A 105 kg switch that normally hangs on a pole must also stand on a workshop floor, on two skids that run along its tank. Each leg joins a lower edge of the stainless tank, rounded to 55 mm radius about a line 130 mm from the tank's mid-plane and 210 mm above the floor, to a skid collar whose axis is 215 mm from the mid-plane and 10 mm above the floor. The collar is 28 mm long, 20 mm outside and bored 12.2 mm; its middle, where the leg meets the skid's runner end to end, lies 79 mm along the tank from where the leg meets it. Each of the four legs carries 258 N, outdoors for the life of the switch, and 3,200 are made a year.

The collar's bore calls for 12 mm rod, so leg and foot are one piece of 304 rod with a single bend, and the stainless weld to the tank needs no bracket. The upright leans out by 23°. On that line it points at the centre of the tank's rounding, so its end can be cut square and still sit within 0.35 mm of the surface.

The upright is 162 mm long, measured to the foot's axis. The foot runs 79 mm, so it fills half the collar and butts against the runner. The bend has a radius of 15 mm at the rod's axis and ends well before the collar.

At the tank, the load acts 79 mm along and 63 mm out: 258 N x 101 mm = 26 N m. In 12 mm rod that is about 154 MPa, below a proof stress of about 210 MPa even if the runner gives no help. As the rod lies in one plane, the same leg fits all four corners.

The part in OpenSCAD (millimetres):

```openscad
// Skid leg. The origin is where the axes of upright and foot cross, 10 above the floor
// and 215 from the tank's mid-plane; x runs along the tank, toward the runner.
// The upright is drawn plumb; on the switch its top leans 23 degrees toward the mid-plane.

$fn = 96;

AXIS_Z = 300;
TANK_W = 370;
TANK_H = 290;
TANK_R = 55;
SIDE_X = TANK_W / 2;
ROOF_U = TANK_H / 2;
CORNER = [SIDE_X - TANK_R, ROOF_U - TANK_R];
SKID_D = 12;
SKID_R = 15;
SKID_SPLAY = 23;
SKID_FOOT = 79;
COLLAR_D = 20;
SKID_DROP = AXIS_Z - CORNER[1] - COLLAR_D / 2;
SKID_LEG = SKID_DROP / cos(SKID_SPLAY) - TANK_R;

eps = 0.01;

module rod(d) {
    // upright
    translate([0, 0, SKID_R - eps])
        cylinder(d = d, h = SKID_LEG - SKID_R + eps);

    // bend
    translate([SKID_R, 0, SKID_R])
        rotate([90, 0, 0])
            rotate([0, 0, 180])
                rotate_extrude(angle = 90)
                    translate([SKID_R, 0])
                        circle(d = d);

    // foot
    translate([SKID_R - eps, 0, 0])
        rotate([0, 90, 0])
            cylinder(d = d, h = SKID_FOOT - SKID_R + eps);
}

rod(SKID_D);
```
